At each hood hinge the arm swings in a narrow pocket between two upright plates. Their facing sides are 11 mm apart, and light must not leave between them below or behind the hinge.

Datum: the hinge axis. The outer plate ends 28.9 mm below it and 90 mm behind it, with a 10 mm corner radius. The arm's hub turns within 21 mm radius. The roof's underside is about 185 mm above the axis at the rear of the pocket.

In front, another seal on the outer plate ends at 35.4 degrees on an arc about a point 440 mm behind and 670 mm below the axis. It covers radii 893.5 to 899.5 mm. Continue from there; the shut arm reaches in to 898 mm up to that end, and only to 908 mm beyond it.

There is no pressure to hold. The inner plate arrives last, with the roof. Yearly need: 80.

The seal has to follow an arc, a floor and a rear wall without a gap at the corners, so I make it in one piece. It is laser-cut from foam sheet and glued to the outer plate before the roof goes on.

The sheet is 13 mm thick for an 11 mm gap. The inner plate squeezes it by 2 mm, which takes up errors in the roof's position without pushing the roof away.

The strip is 6 mm wide. Under the hub there are only 7.9 mm between the moving arm and the plate's edge; the strip leaves 0.9 mm to the hub and 1 mm to the edge. The front arc covers radii 892 to 898 mm, which overlaps most of the neighbouring seal's end. The rear leg runs 83 to 89 mm behind the axis and is trimmed to the roof's curve. Its corner is rounded, inside the plate's own.

The part in CadQuery (millimetres):

```python
"""Pocket seal. On from the side seal, under the arm's hub, and up to the roof behind the hinge.

x runs through the sheet, y back from the cabinet's front and z up from the floor; the hinge axis lies at y = 500, z = 1390.
"""

import math
import cadquery as cq

SKIN = 1.5
FRONT_RADIUS, FRONT_SPRING, FRONT_SWEEP = 940, 720, 60  # the curved front rises from FRONT_SPRING through FRONT_SWEEP degrees
BLEND_FLAT, BLEND_RADIUS = 5, 325
sweep_sin, sweep_cos = math.sin(math.radians(FRONT_SWEEP)), math.cos(math.radians(FRONT_SWEEP))
ROOF_START = FRONT_RADIUS * (1 - sweep_cos) + BLEND_FLAT * sweep_sin + BLEND_RADIUS * sweep_cos
HEIGHT = FRONT_SPRING + FRONT_RADIUS * sweep_sin + BLEND_FLAT * sweep_cos + BLEND_RADIUS * (1 - sweep_sin)


def on_front(angle, depth=0):
    """(y, z) of the point so many degrees up the curved front and so deep under it."""
    radius = FRONT_RADIUS - depth
    return (FRONT_RADIUS - radius * math.cos(math.radians(angle)),
            FRONT_SPRING + radius * math.sin(math.radians(angle)))


def angle_at(z, depth):
    """Degrees up the curved front at which that depth reaches the height z."""
    return math.degrees(math.asin((z - FRONT_SPRING) / (FRONT_RADIUS - depth)))


def under_roof(y):
    """(y, z) of the point on the underside of the skin, where the front blends into the roof."""
    return y, HEIGHT - BLEND_RADIUS + math.sqrt((BLEND_RADIUS - SKIN) ** 2 - (ROOF_START - y) ** 2)


RIB_DEPTH, RIB_LOBE_ANGLE, RIB_LOBE_END = 80, 48.2, 590
RIB_LOBE = on_front(RIB_LOBE_ANGLE, RIB_DEPTH)
ARM_ANGLES = (7.1, 35.4, 51.6)
ARM_DEEP = 42
POCKET_SEAL = 13
POCKET_SEAL_WIDTH = 6

floor, back = RIB_LOBE[1] + POCKET_SEAL_WIDTH + 1, RIB_LOBE_END - POCKET_SEAL_WIDTH - 1
start, deep = ARM_ANGLES[1], ARM_DEEP + POCKET_SEAL_WIDTH
knee = angle_at(floor, ARM_DEEP)
under_knee = angle_at(floor - POCKET_SEAL_WIDTH, deep)
bend_y, bend_z = back - POCKET_SEAL_WIDTH, floor + POCKET_SEAL_WIDTH  # centre of the fold

result = (
    cq.Workplane("YZ")
    .moveTo(*on_front(start, ARM_DEEP))
    .threePointArc(on_front((start + knee) / 2, ARM_DEEP), on_front(knee, ARM_DEEP))
    .lineTo(bend_y, floor)
    .tangentArcPoint((back, bend_z), relative=False)
    .lineTo(*under_roof(back))
    .threePointArc(under_roof(back + POCKET_SEAL_WIDTH / 2), under_roof(back + POCKET_SEAL_WIDTH))
    .lineTo(back + POCKET_SEAL_WIDTH, bend_z)
    .tangentArcPoint((bend_y, floor - POCKET_SEAL_WIDTH), relative=False)
    .lineTo(*on_front(under_knee, deep))
    .threePointArc(on_front((start + under_knee) / 2, deep), on_front(start, deep))
    .close()
    .extrude(POCKET_SEAL)
)
```
